Please design the floor of a cargo quadcopter's centre frame. Millimetres from its centre, y rearward.

Above:
- Four arm clamps: M5 at 120 and 197 along 45° lines from (0,±38), 20 either side; 6.6 key access 31 to the right, looking outward.
- Posts, M4: (±118,±36), (±32,±170).
- Webs, 2 thick, 20 mm tabs: (±50,±186), (±150,±50).
- Flat-lying circuit board on spacers, M3: (±62,±40).
- Hood bars, M3: (±30,±202.8).
- Battery sockets, 34 × 16, at (±28,144); M3 at ±21.5.

Below, M4:
- Legs: 24 × 36 patterns about (±146,±123).
- Pillars: (±136,-163), (±137.5,152).
- Pack keeper: (±40,-140).

Openings: 8 mm button (0,172), 12 mm cable way (132,55).

The hood leaves 368 × 447, with corners cut 45 mm at 45° and 12 mm recesses mid-side, their mouths 137 long at the sides and 187 at the ends. Each clamp pulls 5.2 kN in the plate's plane. Outdoor use; every gram counts. 200 a year.

The plate is mainly a shear and tension member with many fittings, so I want sheet metal that bears well at screws. In 3 mm 6061-T6, 5.2 kN over four M5 screws gives 5,200 / (4 × 5 × 3) = 87 MPa, against a yield of about 240.

Full thickness is only needed at the fittings. Between them I mill 36 pockets from beneath, leaving a 1 mm floor; that removes about 0.22 kg. Pocketing from below keeps the upper face flat and closed under the circuit board.

A router cuts outline, pockets, slots and holes from one sheet. It needs rounded inside corners, so the pockets have 5.5 mm radii, and the web slots are 22.4 × 2.2 mm with round ends that clear the square tabs.

The outline, 360 × 438 mm, follows the hood's recesses and stays clear of its skirt. Anodising protects it outdoors.

The part in build123d (millimetres):

```python
"""Lower plate."""

import itertools
import math
from build123d import *

CLEAR = {2.5: 2.9, 3: 3.4, 4: 4.5, 5: 5.5, 6: 6.6}
SIDES = (1, -1)
CORNERS = ((1, 1), (-1, 1), (-1, -1), (1, -1))
ARM_ANGLES = (45, 135, 225, 315)
ARM_OFFSET = 38
ARM_Z = 717
PLATE_T = 3
CLAMP_H = 35
CLAMP_XS = (120, 197)
CLAMP_BOLT_Y = 31
CLAMP_SCREW_Y = 20
KEY_HOLE = 6.6
FLOOR_Z = ARM_Z - CLAMP_H
LOWER_INSET = 3
POCKET_FLOOR, POCKET_R = 1, 5.5
LOWER_POCKETS = [(((2, 28), (31, 56)), ((2, 64), (67, 130))), (((59, 84), (87, 111)), ((2, 33), (47, 88))), (((114, 140),), ((2, 28),))]
SPACER_SPOTS = [(i * x, j * y) for x, y in ((118, 36), (32, 170)) for i, j in CORNERS]
WEB_T = 2
WEB_X = 150
WEB_Y = 186
TAB_W = 20
TAB_X = 50
BAR_W = 16
BAR_H = 9
BAR_BOLT_X = 30
PDB_SPOTS = [(i * 62, j * 40) for i, j in CORNERS]
PACK_SOCKET_X = 28
PACK_SOCKET_Y = 144
PACK_SOCKET_BOLT = 21.5
PACK_PLUG = (34, 16)
BUTTON_SPOT, BUTTON_HOLE, CABLE_WAY, CABLE_WAY_D = (0, 172), 8.2, (132, 55), 12
BELT_Z = 748
CANOPY_H = 45
HOOD_WALL = 2
BELT_RING, ROOF_RING = (183, 222, 44, 69, 94), (137, 188, 36, 64, 88)
RECESS = 12
SKIRT_DRAFT = 3
BAR_Y = BELT_RING[1] - RECESS - HOOD_WALL + round((BELT_Z - FLOOR_Z - BAR_H) * math.tan(math.radians(SKIRT_DRAFT)) - 0.2, 1) - BAR_W / 2
LEG_X = 146
LEG_Y = 123
LEG_BOLTS = [(i * 12, j * 18) for i, j in CORNERS]
BOX_W = 288
BOX_T = 1.5
PILLAR_W = 10
PILLAR_YS = (-163, 152)
PILLAR_X = BOX_W / 2 - BOX_T - PILLAR_W / 2
PACK_BAR_SCREW = 40
KEEPER_Y = -140
HANGING = (Align.CENTER, Align.CENTER, Align.MAX)
ROOTS = [Pos(0, math.copysign(ARM_OFFSET, 180 - a), ARM_Z) * Rot(0, 0, a) for a in ARM_ANGLES]
WEBS = [Rot(0, 0, 90 * k) * Pos(0, (WEB_Y, WEB_X)[k % 2], 0) for k in range(4)]


def point(frame, *xyz):
    return tuple((frame * Pos(*xyz)).position)


def drill(places, d, depth):
    with Locations(*places):
        Cylinder(d / 2, depth, align=HANGING, mode=Mode.SUBTRACT)


def hood_corners(half_w, half_l, cut, side, end):
    quarter = [(half_w - RECESS, side - RECESS), (half_w, side), (half_w, half_l - cut),
               (half_w - cut, half_l), (end, half_l), (end - RECESS, half_l - RECESS)]
    half = quarter + [(-x, y) for x, y in quarter[::-1]]
    return half + [(-x, -y) for x, y in half]


def hood_outline(inset=0.0, rise=0.0, wall=0.0):
    """The hood's facets cut at `rise` above the crease, moved in by `inset`, and by `wall` square to each facet."""
    low, high, lines = hood_corners(*BELT_RING), hood_corners(*ROOF_RING), []
    for k, (a, b) in enumerate(zip(low, low[1:] + low[:1])):
        normal = Vector(b[1] - a[1], a[0] - b[0]).normalized()
        slope = normal.dot(Vector(high[k]) - Vector(a)) / CANOPY_H
        lines.append((normal.X, normal.Y, normal.dot(Vector(a)) + slope * rise - inset - wall * math.hypot(1, slope)))
    return [((c * e - b * f) / (a * e - b * d), (a * f - c * d) / (a * e - b * d)) for (a, b, c), (d, e, f) in zip(lines[-1:] + lines, lines)]


def hood_section(z, radius, **outline):
    with BuildSketch(Plane.XY.offset(z)) as section:
        Polygon(*hood_outline(**outline), align=None)
        if radius:
            fillet(section.vertices(), radius)
    return section.sketch


CLAMP_SPOTS = [point(root, x, j * CLAMP_SCREW_Y, 0)[:2] for root in ROOTS for x in CLAMP_XS for j in SIDES]
LEG_SPOTS = [(i * LEG_X + x, j * LEG_Y + y) for i, j in CORNERS for x, y in LEG_BOLTS]
PILLAR_SPOTS = [(i * x, y) for x, y in zip((PILLAR_X - BOX_T, PILLAR_X), PILLAR_YS) for i in SIDES]
BAR_SPOTS = [(i * BAR_BOLT_X, j * BAR_Y) for i, j in CORNERS]
PACK_SOCKET_SPOTS = [(i * PACK_SOCKET_X + j * PACK_SOCKET_BOLT, PACK_SOCKET_Y) for i, j in CORNERS]
KEEPER_SPOTS = [(i * PACK_BAR_SCREW, KEEPER_Y) for i in SIDES]


def key_spots(side):
    """Over (1) or under (-1) the screws of the root clamps."""
    return [point(root, x, side * CLAMP_BOLT_Y, 0)[:2] for root in ROOTS for x in CLAMP_XS]


def plate_blank(inset, pockets):
    """The plate's outline, pockets, slots for the webs' tabs, and holes for clamps and posts."""
    with BuildPart() as plate:
        extrude(hood_section(0, 6, inset=inset), amount=PLATE_T)
        with BuildSketch():
            for columns, rows in pockets:
                for (x0, x1), (y0, y1) in itertools.product(columns, rows):
                    with Locations(*[(i * (x0 + x1) / 2, j * (y0 + y1) / 2) for i, j in CORNERS]):
                        RectangleRounded(x1 - x0, y1 - y0, POCKET_R)
        extrude(amount=PLATE_T - POCKET_FLOOR, mode=Mode.SUBTRACT)
        with BuildSketch():
            with Locations(*[web * Pos(i * TAB_X, 0) for web in WEBS for i in SIDES]):
                SlotOverall(TAB_W + WEB_T + 0.4, WEB_T + 0.2)
        extrude(amount=PLATE_T, mode=Mode.SUBTRACT)
        drill([Pos(x, y, PLATE_T) for x, y in CLAMP_SPOTS], CLEAR[5], PLATE_T)
        drill([Pos(x, y, PLATE_T) for x, y in SPACER_SPOTS], CLEAR[4], PLATE_T)
    return plate.part


with BuildPart() as plate:
    add(plate_blank(LOWER_INSET, LOWER_POCKETS))
    with BuildSketch():
        with Locations(*[(i * PACK_SOCKET_X, PACK_SOCKET_Y) for i in SIDES]):
            RectangleRounded(PACK_PLUG[0] + 0.6, PACK_PLUG[1] + 0.6, 3.2)
    extrude(amount=PLATE_T, mode=Mode.SUBTRACT)
    drill([Pos(x, y, PLATE_T) for x, y in LEG_SPOTS + PILLAR_SPOTS + KEEPER_SPOTS], CLEAR[4], PLATE_T)
    drill([Pos(x, y, PLATE_T) for x, y in BAR_SPOTS + PDB_SPOTS + PACK_SOCKET_SPOTS], CLEAR[3], PLATE_T)
    drill([Pos(x, y, PLATE_T) for x, y in key_spots(-1)], KEY_HOLE, PLATE_T)
    drill([Pos(*BUTTON_SPOT, PLATE_T)], BUTTON_HOLE, PLATE_T)
    drill([Pos(*CABLE_WAY, PLATE_T)], CABLE_WAY_D, PLATE_T)

result = plate.part
```
